Sixteen small bearings hold a combat robot's weapon ring up and down, and each turns about a radial pin; 32 pins are needed a year. Measured from the ring's axis, the 4 x 9 x 4 mm bearing is centred at 92 mm. It sits between printed cheeks, 4.8 mm apart, that begin at 88 mm and end at 95.5 mm, with round seats of 4.2 mm. The spinning guard starts at 96 mm and must not be touched. On the inner side a fixed wall stands at 86.8 mm, and there is a clear round space of 6.4 mm diameter between it and the cheeks. A hit at the weapon's tip loads the nearest bearing with up to 530 N across the pin. The pin goes in from the inner side before the wall is fitted, and must come out again without a press.

The wall behind the cheeks can do the retaining, so the pin needs neither thread nor press fit: only a head that stops it from moving outward.

The shank is 3.98 mm, which slides through the 4 mm bearing, and 7.6 mm long, so that it ends flush with the cheeks at 95.5 mm when the underside of its head is at 87.9 mm. Pushed outward until the head meets the cheek, it stands out by 0.1 mm at most, still 0.4 mm short of the guard. The head is 6 mm in diameter and 0.9 mm thick. It fits the 6.4 mm space and stands 0.2 mm clear of the wall.

Strength doesn't decide the material. With the cheeks' centres 6.2 mm apart and the load spread over the 4 mm bearing, the moment is 265 × (3.1 - 1) = 557 N mm, or about 90 MPa in the shank. Aluminium 7075-T6 carries that easily and is lighter than steel. The pin is turned from 6 mm bar, and a 0.3 mm chamfer leads it through the bearing.

The model, in CadQuery:

```python
"""Roller pin. z runs along the pin, outward from the ring's axis; z = 0 is the underside of the head, 87.9 mm from that axis."""

import cadquery as cq

LEAD_IN = 0.3
PIN_D = 3.98
PIN_L = 7.6
PIN_HEAD_D = 6
PIN_HEAD_T = 0.9

result = (
    cq.Workplane("XY")
    .circle(PIN_D / 2)
    .extrude(PIN_L)
    .faces(">Z")
    .chamfer(LEAD_IN)
    .union(cq.Workplane("XY").circle(PIN_HEAD_D / 2).extrude(-PIN_HEAD_T))
)
```
